A small field robot of 12.7 kg stands on a rectangular frame. This member runs lengthwise on each side and joins the two cross members.

- Fits between the cross members' facing sides, 365 mm apart; they are 20 mm high and flush with it above and below.
- Measured from its rear end, M5 fixings come from below at 10, 135, 255, 340 and 360 mm (wheel legs and a battery bay), and from above at 80 and 155 mm (deck).
- Corner brackets fix it with M5 on the side facing the robot's middle, 12 mm from each end.
- Load: 62 N at mid-length, with the wheels 350 mm apart.
- Sensors and boxes may be added or shifted later.
- Outdoors: dust, dew, spray mix.
- Four a year.

Nine fixings on three sides, and more to come, point to a 20 × 20 mm slot profile in 6063-T6. Slot nuts can sit anywhere along it, so the rail needs no holes, and a later part needs no drilling.

It is sawn square to 365 mm. That one length sets the distance between the cross members, and the square ends bear on their sides, so the brackets only hold the joint together.

Strength is no issue. The bending moment is 62 × 350 / 4 = 5.4 N m. The section's modulus is about 740 mm³, which gives 7 MPa. It sags by about 0.1 mm.

The nuts must be slid in from an end before the cross members close the slots. Parts added later take M5 hammer nuts for slot 6, which go in through the slot's mouth and turn to grip.

The model, in build123d:

```python
"""Long rail, drawn standing on its rear end: z runs forward along it."""

from build123d import *

RAIL = 20
RAIL_CORE = 4.2
CROSS_YS = (-185, 200)
LONG_L = CROSS_YS[1] - CROSS_YS[0] - RAIL
CUT = Mode.SUBTRACT


def profile_outline():
    """20 x 20 profile with four 6 mm slots."""
    half = [(10, -9), (10, -3.1), (8.2, -3.1), (8.2, -5.5), (6.6, -5.5), (3.9, -2.8)]
    side = [(9.7, -9.7)] + half + [(x, -y) for x, y in half[::-1]]
    return side + [(-y, x) for x, y in side] + [(-x, -y) for x, y in side] + [(y, -x) for x, y in side]


def profile():
    with BuildSketch() as section:
        Polygon(*profile_outline(), align=None)
        Circle(RAIL_CORE / 2, mode=CUT)
    return section.sketch


with BuildPart() as rail:
    extrude(profile(), LONG_L)

result = rail.part
```
